We need the arm that holds a lamp's grille in front of its mounting wall on a demolition robot. Distances are forward from the wall's front face and up from the deck, and the wall ends 402 mm up. The grille's post lies flat against the arm's side and has two M8 bolts through it, at (115.6, 264) and (87.6, 378) mm. Seven bars cross in front of the arm: the lowest has its inner edge 135 mm forward and its underside 250 mm up, and each further one is 23 mm higher and 5.5 mm farther back. The grille weighs about 3 kg and sees 5 g jolts and stray rubble. It curves round toward the machine's side, so that its centre of mass lies some 120 mm outward of the arm. It should come off without disturbing the lamp.

An upright plate, edge-on to the wall, is stiff against the grille's weight and against blows from the front. Laser-cut S355 of 6.35 mm is enough: a 5 g jolt is 3 × 9.81 × 5 = 147 N. Fore and aft it acts some 120 mm beside the plate, and bends it sideways by 147 × 0.12 = 18 N·m. Beside the window 65 mm of the plate's height are left, which see 18,000 / (65 × 6.35² / 6) = 41 MPa.

The plate is 155 mm high at the wall, for a long weld. Its front edge leans back by 37 mm over that height and so follows the bars, about 2 mm behind them. It reaches 135 mm forward at the foot and 98 mm at the top.

Two 9 mm holes take the M8 bolts, which can be undone with the lamp in place. A window with 12 mm corner radii lightens the middle. It leaves a strip about 37 mm wide in front, and more than 30 mm above and below.

The part in CadQuery (millimetres):

```python
"""Lamp stay. It reaches forward from the lamp's wall, and the grille is bolted on its end.

X runs forward from the machine's slew axis, and the wall's front face lies at 472.35; Y runs up from the floor, and the deck's top lies at 627.88.
"""

import cadquery as cq

T5 = 4.76
T6 = 6.35
CLEAR = {3: 3.4, 4: 4.5, 5: 5.5, 6: 6.6, 8: 9, 10: 11, 12: 13.5, 16: 17.5, 20: 22}
LAMP_WALL = 466
GRILLE_LOW = 878
GRILLE_PITCH = 23
GRILLE_BARS = 7
GRILLE_BOLTS, LAMP_STAY_WINDOW = ((588, 892), (560, 1006)), ((492, 904), (562, 904), (540, 994), (492, 994))

GRILLE_FOOT, GRILLE_TOP = GRILLE_LOW - 8, GRILLE_LOW + (GRILLE_BARS - 1) * GRILLE_PITCH + T5 + 4

window = cq.Workplane("XY").polyline(LAMP_STAY_WINDOW).close().extrude(T6).edges("|Z").fillet(12)

stay = (
    cq.Workplane("XY")
    .polyline([(LAMP_WALL + T6, GRILLE_FOOT), (607, GRILLE_FOOT), (570, GRILLE_TOP), (LAMP_WALL + T6, GRILLE_TOP)])
    .close()
    .extrude(T6)
    .edges("|Z and (not <X)")
    .fillet(3)
    .cut(window)
    .faces(">Z")
    .workplane(origin=(0, 0, 0))
    .pushPoints(GRILLE_BOLTS)
    .hole(CLEAR[8])
)

result = stay
```
